We need the plain end of the rotor in a hand-switched lifting magnet. It holds two mild steel shoes apart and runs in a bearing. Distances are from the rotor's middle, along its axis.

- Shoes: flats 12.3 mm apart, ending at 65 mm, welded to this part.
- Magnet between the shoes: ends at 56 mm and rests against this part.
- Bearing: 6905, bore 25 mm, inner ring 31 mm across, from 67.8 to 76.8 mm, pressed on from outside.
- Closed cover at 78 mm. Nothing may touch it as the rotor turns, with 0.2 mm of end play.

The part must not carry flux between the shoes. After welding, the whole rotor is ground between centres, and this end needs its own centre. Torque here is small, since the lever drives the other end. Quantity: 3,000 a year.

A magnetic steel would short the two shoes, so this is stainless 304, turned from 30 mm bar. Two flats are milled to leave a tongue 12.3 mm thick and 9 mm long, which fills the space between the shoes and meets the magnet.

The 30 mm collar gives the bearing's inner ring a shoulder and stays inside its 31 mm outside diameter. The journal measures 25.01 mm, a light press fit. A groove 1 mm wide at its root, down to 24.5 mm, gives the grinding wheel room to run out.

The part ends flush with the bearing at 76.8 mm, 1.2 mm short of the cover, so it stays clear through the end play. A 60° centre, 5 mm across, is cut in that face for grinding, and a 1 mm chamfer leads the bearing on.

The model, in FreeCAD:

```python
"""Rotor tail."""

from math import radians, tan

import FreeCAD as App
import Part
from FreeCAD import Vector

LENGTH = 156
END = LENGTH / 2
MAGNET_T, GLUE = 12, 0.15
MAGNET_GAP = MAGNET_T + 2 * GLUE
BEARING_D = 25
BEARING_W = 9
SHIM_T = 1
JOURNAL_D, END_PLAY = BEARING_D + 0.01, 0.2  # a press fit; play at each cover
JOURNAL_X = END - SHIM_T - END_PLAY - BEARING_W
JOURNAL_END = JOURNAL_X + BEARING_W
SHOE_L = 130
COLLAR_D, TONGUE_L, RELIEF_D, RELIEF_L = 30, 9, 24.5, 1
TONGUE_X = SHOE_L / 2 - TONGUE_L
CENTRE_D, CENTRE_ANGLE = 5, 60  # the tail's centre hole
CHAMFER = 0.5


def make_stub(*end):
    """Non-magnetic: a tongue between the shoes, a collar and a journal. end: the outline beyond, as x and radius."""
    outline = [
        (TONGUE_X, 0),
        (TONGUE_X, COLLAR_D / 2),
        (JOURNAL_X, COLLAR_D / 2),
        (JOURNAL_X, RELIEF_D / 2),
        (JOURNAL_X + RELIEF_L, RELIEF_D / 2),
        (JOURNAL_X + RELIEF_L, JOURNAL_D / 2),
        *end,
    ]
    sides = [
        Part.makeBox(
            2 * TONGUE_L,
            COLLAR_D,
            COLLAR_D,
            Vector(TONGUE_X - TONGUE_L, side * (MAGNET_GAP + COLLAR_D) / 2 - COLLAR_D / 2, -COLLAR_D / 2),
        )
        for side in (-1, 1)
    ]
    points = [Vector(x, radius, 0) for x, radius in outline]
    profile = Part.Face(Part.makePolygon(points + points[:1]))
    return profile.revolve(Vector(0, 0, 0), Vector(1, 0, 0), 360).cut(sides)


result = make_stub(
    (JOURNAL_END - 2 * CHAMFER, JOURNAL_D / 2),
    (JOURNAL_END, JOURNAL_D / 2 - 2 * CHAMFER),
    (JOURNAL_END, CENTRE_D / 2),
    (JOURNAL_END - CENTRE_D / 2 / tan(radians(CENTRE_ANGLE / 2)), 0),
)
Part.show(result)
```
